Two hand-set needle valves meter nitrogen into a vacuum load lock, and each needs a bonnet that guides and seals its stainless needle and never lets it be screwed out. Measured from the top face of the 316L valve body, the body has an M10 × 1 bore whose floor, across which the gas flows, lies 9.8 mm down, and a 10.8 mm seat 3 mm deep for an 8 × 1.5 mm O-ring, flared to 11.6 mm over its top 1.1 mm; the shut needle is 5.96 mm thick from 6.5 to 1 mm below the face, with a 1.5 mm cord ring on a 3.6 mm core, then M5 × 0.5 up to its knob, 9.5 mm above the face. The needle rises 4 mm, the inside sees anything from vacuum to 1 bar over room pressure, and the yearly need is 200.

A stainless needle turns in this piece, and the piece itself screws into stainless. Aluminium bronze keeps both threads from seizing. It is turned from 14 mm hexagon bar, with both threads and the ring's bore in one chucking so that the needle stands true over its port, then nickel plated with the fits masked.

The 6 mm bore squeezes the needle's ring by 20% and ends 3 mm above the body's face. There the needle's shoulder stops after 4 mm of lift. The needle goes in from below, past a 30° lead-in for its ring, so it can't be screwed out upward. The M5 thread above is 6 mm long and ends 0.5 mm under the shut knob.

Outside, a relief of 8.4 mm behind the M10 thread carries the body's ring, also at 20% squeeze. A collar of 10.7 × 1 mm fills the flared mouth and keeps the ring on the straight bore. The foot ends 2.3 mm above the floor, which leaves the gas its way.

The part in FreeCAD (millimetres):

```python
"""Metering bonnet. Heights count from the gas line's axis; the valve body's top face is z = 13."""

import math
import FreeCAD as App
import Part
from FreeCAD import Vector

Z = Vector(0, 0, 1)
LEAD_IN, RING_LEAD_IN = 0.5, 30  # at the mouth of a fit; degrees from the axis where an O-ring enters
UNDERCUT_L = 2
UNDERCUT_DEEP = 1.6
# Threads are (d, pitch)
RING_COLLAR_L, RING_COLLAR_PLAY = 1, 0.1  # the collar keeps the body's ring below the flared mouth of its seat
SMALL_GROOVE_DEEP = 1.2
METERING_BLOCK = (18, 18, -6, 13)
METERING_AF = 14
METERING_TOP = 22
METERING_THREAD = (10, 1)
METERING_FOOT = 5.5
NEEDLE_D = 6
NEEDLE_SHOULDER = 12
NEEDLE_THREAD = (5, 0.5)
NEEDLE_LIFT = 4


def rod(d, z0, z1):
    return Part.makeCylinder(d / 2, z1 - z0, Vector(0, 0, z0))


def turned(*profile):
    """A closed profile of (diameter, z), turned about z."""
    points = [Vector(d / 2, 0, z) for d, z in profile]
    section = Part.Face(Part.makePolygon(points + points[:1]))
    return section.revolve(Vector(0, 0, 0), Z, 360)


def hexagon(across_flats, z):
    r = across_flats / 2 / math.cos(math.radians(30))
    angles = [math.radians(60 * i) for i in range(6)]
    points = [Vector(r * math.cos(a), r * math.sin(a), z) for a in angles]
    return Part.Face(Part.makePolygon(points + points[:1]))


def screwed(thread, tip, shoulder):
    """The profile of a male thread, from its chamfered tip to the relief at its shoulder."""
    d, pitch = thread
    way = math.copysign(1, shoulder - tip)
    root, relief = d - UNDERCUT_DEEP * pitch, shoulder - way * UNDERCUT_L * pitch
    return [(root, tip), (d, tip + way * (d - root) / 2), (d, relief), (root, relief), (root, shoulder)]


def ring_seat(thread):
    """The counterbore for a small O-ring that lies in the relief of this thread."""
    d, pitch = thread
    return d - UNDERCUT_DEEP * pitch + 2 * SMALL_GROOVE_DEEP


def collared(thread, tip, shoulder):
    """The profile of the thread that goes down into such a seat: its relief takes the ring, and its collar fills the seat's flared mouth."""
    d, low = ring_seat(thread) - RING_COLLAR_PLAY, shoulder - RING_COLLAR_L
    return [*screwed(thread, tip, low), (d, low), (d, shoulder)]


NEEDLE_STOP = NEEDLE_SHOULDER + NEEDLE_LIFT


def make_metering_bonnet():
    seat = METERING_BLOCK[3]
    bonnet = turned((0, METERING_FOOT), *collared(METERING_THREAD, METERING_FOOT, seat), (0, seat))
    head = hexagon(METERING_AF, seat).extrude(Z * (METERING_TOP - seat))
    bonnet = bonnet.fuse(head).removeSplitter()
    bonnet = bonnet.cut(rod(NEEDLE_D, METERING_FOOT, NEEDLE_STOP))
    mouth = Part.makeCone(NEEDLE_D / 2 + LEAD_IN, NEEDLE_D / 2, LEAD_IN / math.tan(math.radians(RING_LEAD_IN)),
                          Vector(0, 0, METERING_FOOT))
    bonnet = bonnet.cut(mouth)
    bonnet = bonnet.cut(rod(NEEDLE_THREAD[0], NEEDLE_STOP, METERING_TOP))
    return bonnet.removeSplitter()


result = make_metering_bonnet()
Part.show(result)
```
